In a wire rope hoist, a rubber tyre coupling joins the motor shaft to an intermediate shaft. One hub bolts to each face of the tyre, and one design must serve both places. Distances run from the tyre's face.

- Tyre: 120 mm across; each face has a steel ring, 48 to 82 mm in diameter, tapped 6 x M8 on a 66 mm circle
- Both shafts: involute spline, module 1.25, 20 teeth, pressure angle 20 degrees, 27.5 mm outside
- Motor shaft: teeth from 4 to 26 mm. It must slide in its hub as the brake works, and its 35 mm shoulder comes as near as 42 mm
- Intermediate shaft: teeth from 0 to 24 mm, 26 mm shoulder at 36 mm. Its hub must not shift
- Torque: 31 N m running, 75 N m at starting, in both directions
- Hub and tyre pass through a 130 mm bore at assembly
- 4000 a year

Two places share this hub, so it has to slide on one shaft and stay put on the other. The spline is broached right through, and an M6 thread in the boss takes a set screw only where the hub must not shift. At 20 mm from the tyre's face, that screw lands on the intermediate shaft's teeth.

The length of 36 mm brings the boss up against that shaft's shoulder, and still leaves 6 mm to the motor shaft's.

The 86 mm flange covers the tyre's ring. It is 8 mm thick, with six 9 mm holes. Each bolt passes on 75 N m / (6 x 0.033 m) = 380 N. The boss is 44 mm across: that leaves 8 mm of wall outside the spline for the thread, and 3.5 mm beside the corners of the M8 heads.

C45 bar, turned, is ample. At starting the teeth press with 75,000 / (12.5 x 20 x 2.25 x 22) = 6 MPa.

The model, in FreeCAD:

```python
"""Coupling hub."""

import FreeCAD as App
import Part
from FreeCAD import Vector
from math import acos, cos, degrees, pi, radians, sin, tan

HUB_SPLINE = (1.25, 20)
SPLINE_PLAY, SPLINE_ADDENDUM = 0.08, 0.8  # mm, and modules by which the teeth of a hub stand inside the pitch circle
TYRE_BOLT_R = 33
HUB_L, HUB_FLANGE_T, HUB_BOSS_D, HUB_SCREW_AT = 36, 8, 44, 20


def polar(r, angle):
    return Vector(r * cos(radians(angle)), r * sin(radians(angle)), 0)


def ring_of(r, angles):
    return [polar(r, angle) for angle in angles]


def evenly(count, start=0):
    return [start + k * 360 / count for k in range(count)]


TYRE_BOLTS = ring_of(TYRE_BOLT_R, evenly(6, 30))


def spline_outline(module, teeth, angle=20, backlash=0.03):
    """The broached hole that takes involute teeth, the first on +x."""
    pitch_r = module * teeth / 2
    pressure = radians(angle)
    base, tip = pitch_r * cos(pressure), pitch_r + module + SPLINE_PLAY
    root = pitch_r - module * SPLINE_ADDENDUM
    thickness = pi * pitch_r / teeth - backlash + SPLINE_PLAY

    def half_angle(r):
        roll = acos(min(base / r, 1))
        return degrees(thickness / (2 * pitch_r) + tan(pressure) - pressure - tan(roll) + roll)

    def flank(centre, side):
        curve = Part.BSplineCurve()
        curve.interpolate([polar(r, centre + side * half_angle(r)) for r in radii])
        return curve.toShape()

    toe, edges = half_angle(root), []  # fine teeth have sharp roots
    radii = [root + share * (tip - root) for share in (0, 0.2, 0.45, 0.7, 1)]
    for centre in evenly(teeth):
        edges.append(flank(centre, -1))
        edges.append(Part.makeLine(polar(tip, centre - half_angle(tip)), polar(tip, centre + half_angle(tip))))
        edges.append(flank(centre, 1))
        edges.append(Part.makeLine(polar(root, centre + toe), polar(root, centre + 360 / teeth - toe)))
    return Part.Face(Part.Wire(edges))


# Flange and boss, with chamfered ends
flange = Part.makeCylinder(86 / 2, HUB_FLANGE_T)
boss = Part.makeCylinder(HUB_BOSS_D / 2, HUB_L - HUB_FLANGE_T, Vector(0, 0, HUB_FLANGE_T))
hub = flange.fuse(boss).removeSplitter()
ends = [e for e in hub.Edges if min(abs(e.CenterOfMass.z), abs(e.CenterOfMass.z - HUB_L)) < 0.01]
hub = hub.makeChamfer(0.8, ends)

# Spline
hub = hub.cut(spline_outline(*HUB_SPLINE).extrude(Vector(0, 0, HUB_L)))

# Tyre bolts
for point in TYRE_BOLTS:
    hub = hub.cut(Part.makeCylinder(9 / 2, HUB_FLANGE_T, point))

# Radial screw
hub = hub.cut(Part.makeCylinder(6 / 2, 14, Vector(HUB_BOSS_D / 2 - 13, 0, HUB_SCREW_AT), Vector(1, 0, 0)))

result = hub
Part.show(result)
```
